- A landing flap's body for a drone wing; each aircraft has two, so 200 a year.
- Section datum: X aft from the wing's hinge line, Z up from its underside. The wing's upper skin ends at X 0, Z 16; the lower one at X -1. The trailing edge lines up with its neighbours at X 60.
- It swings from 0 to 45 degrees about a pivot at X 4, Z -8.
- Two 2 mm arms close its ends, outer faces 400 mm apart. Their legs go down through the underside between X 6.2 and 17.8.
- A 2.5 mm horn sits at mid-length. It is dropped in from above, reaches back to X 26, and leaves forward above Z 8.
- An 8 mm tube through horn and arms, centred at X 6, Z 6.3, carries the bending.
- Air load: 8.5 N, spread over the flap, at 22 m/s.
- Sun, rain, -10 to +45 °C.

The tube carries the bending, so the body only has to hold its shape and pass 8.5 N of air load to the tube's supports. One sheet of 0.5 mm ASA does that. It stands sun and rain without paint.

It is cut flat and folded hot round the nose with two bends of 5.5 mm inside radius. The front has no seam, and the only joint is the bond at the trailing edge, where the faces meet at 12.4 degrees. The rounded nose also guides air through the slot when the flap is down.

All openings are cut while the sheet is flat. A 2.7 mm slot from the nose back to X 26.1 lets the horn drop in with 0.1 mm for glue on each side. It begins at Z 7.7, so the lower part of the nose stays whole. At each end a notch 13.5 mm long lets the arm's leg through the underside.

CAD program (OpenSCAD, mm):

```openscad
// Outer flap.

$fn = 96;

GLUE = 0.1;  // bond line
SURFACE_CHORD = 60;
FLAP_T = 0.5;
WEDGE_ANGLE = 12.4;
WEDGE_H = 13.8;
FLAP_NOSE = [-2.7, 5.5];  // foot of the front web, inside radius
OUTER_FLAP = [7, 407];
FLAP_ARM_T = 2;
FLAP_ARM_NOTCH = [6, 19.5];
HORN_T = 2.5;
NOSE_SLOT_Z = 7.7;
INNER_HORN_END = 26;

HORN_SLOT = [-HORN_T / 2 - GLUE, HORN_T / 2 + GLUE];
long = OUTER_FLAP[1] - OUTER_FLAP[0];

// A box between pairs of coordinates.
module block(x, y, z) {
    translate([x[0], y[0], z[0]])
        cube([x[1] - x[0], y[1] - y[0], z[1] - z[0]]);
}

function point(p) = [p[0], p[1]];
function heading(a, b) = atan2(b[1] - a[1], b[0] - a[0]);
function along(angle) = [cos(angle), sin(angle)];
function normal(angle) = [-sin(angle), cos(angle)];

// The arc at a distance to the left of the centre line, round one of its corners.
function bend(before, corner, after, t, left) =
    let (
        h = heading(before, corner),
        u = along(h),
        v = along(heading(corner, after)),
        turn = atan2(cross(u, v), u * v),
        r = corner[2] + t / 2,
        back = r * tan(abs(turn) / 2),
        centre = point(corner) - u * back + normal(h) * sign(turn) * r,
        steps = ceil($fn * abs(turn) / 360)
    )
    [for (i = [0 : steps]) centre - normal(h + turn * i / steps) * (sign(turn) * r - left)];

// The points that run at a distance to the left of a centre line with corners (x, z, inside radius).
function strip_side(path, t, left) =
    let (n = len(path) - 1)
    concat(
        [point(path[0]) + normal(heading(path[0], path[1])) * left],
        [for (i = [1 : n - 1]) each bend(path[i - 1], path[i], path[i + 1], t, left)],
        [point(path[n]) + normal(heading(path[n - 1], path[n])) * left]
    );

// The section of a bent strip.
module strip(path, t) {
    right = strip_side(path, t, -t / 2);
    polygon(concat(
        strip_side(path, t, t / 2),
        [for (i = [len(right) - 1 : -1 : 0]) right[i]]
    ));
}

// The upper face of a control surface.
function wedge_height(x, less = 0) =
    (WEDGE_H - less - x * sin(WEDGE_ANGLE)) / cos(WEDGE_ANGLE);

function flap_path() =
    let (
        foot = FLAP_NOSE[0],
        radius = FLAP_NOSE[1],
        half = FLAP_T / 2,
        web_l = WEDGE_H - half - foot * sin(WEDGE_ANGLE) - half * cos(WEDGE_ANGLE),
        end = (WEDGE_H - half - (3 * half + GLUE) * cos(WEDGE_ANGLE)) / sin(WEDGE_ANGLE)
    )
    [
        [SURFACE_CHORD, half],
        [foot, half, radius],
        [foot + web_l * sin(WEDGE_ANGLE), half + web_l * cos(WEDGE_ANGLE), radius],
        [end, wedge_height(end, half)]
    ];

difference() {
    rotate([90, 0, 0])
        linear_extrude(height = long, center = true)
            strip(flap_path(), FLAP_T);
    block([-10, INNER_HORN_END + GLUE], HORN_SLOT, [NOSE_SLOT_Z, 20]);
    for (side = [0, 1])
        mirror([0, side, 0])
            block(FLAP_ARM_NOTCH, [long / 2 - FLAP_ARM_T - GLUE, long], [-1, 1]);
}
```
